Needed: a retainer that holds a ball bearing down in a robot's moving platform.

The bearing's outer ring is 52 mm across and may be touched only outside 44 mm. Its top stands 0.3 mm above the floor of a round recess, 72.5 mm wide, in 7075 aluminium. The floor has six M4 threads, 9.5 mm deep, evenly spaced on a 60 mm circle. A 42 mm spindle head turns in the middle, starting 0.9 mm above the bearing, and a wider joint turns with it from 7.4 mm up, so please stay below 6 mm.

In the worst case, with the drives stalled against the end of the tool shaft, the bearing pushes up with 5.1 kN. Keep it light and free of anything that could catch a hose. 300 a year.

A flat ring does this, turned from 6061 and drilled: 72 mm across, so it drops into the recess, and 4 mm thick.

The 46 mm hole leaves 3 mm of the ring's width to press on, keeps off the inner part of the bearing, and clears the turning head by 2 mm all round. Because the bearing stands 0.3 mm proud, the screws pull the cap onto the ring before it can reach the recess floor.

The load shares out as 5,100 / 6 = 850 N a screw, which is little for M4. Countersunk screws leave no heads standing up under the turning joint. Their cones go 2.2 mm deep, so 1.8 mm of full wall remains under them; a 2 mm cap would have none. The upper outer edge has a 0.5 mm chamfer.

The model, in build123d:

```python
"""Bearing cap."""

from build123d import *

OUTER_SHOULDER = 46
CAP_D = 72
CAP_T = 4
CAP_PCD = 60
CAP_SCREWS = 6
CLEAR = {3: 3.4, 4: 4.5, 5: 5.5, 6: 6.6, 8: 9, 10: 11}  # ISO 273, medium
UP = (Align.CENTER, Align.CENTER, Align.MIN)


def outline(points, plane=Plane.XZ):
    """A closed polygon; on XZ it is the half section (r, z) of a turned piece."""
    with BuildSketch(plane) as sketch:
        with BuildLine():
            Polyline(*points, close=True)
        make_face()
    return sketch.sketch


def countersunk(d, depth, sunk=0.0):
    """A clearance hole for an ISO 10642 screw whose head lies that far under z = 0."""
    head, hole = 1.12 * d + sunk, CLEAR[d] / 2
    with BuildPart() as sink:
        revolve(outline([(0, 1), (head + 1, 1), (hole, hole - head), (hole, -depth), (0, -depth)]), Axis.Z)
    return sink.part


CAP_SCREW_PLACES = PolarLocations(CAP_PCD / 2, CAP_SCREWS).local_locations

with BuildPart() as cap:
    Cylinder(CAP_D / 2, CAP_T, align=UP)
    chamfer(cap.edges().group_by(Axis.Z)[-1], 0.5)
    Hole(OUTER_SHOULDER / 2)
    with Locations((0, 0, CAP_T)):
        with Locations(*CAP_SCREW_PLACES):
            add(countersunk(4, CAP_T), mode=Mode.SUBTRACT)

result = cap.part
```
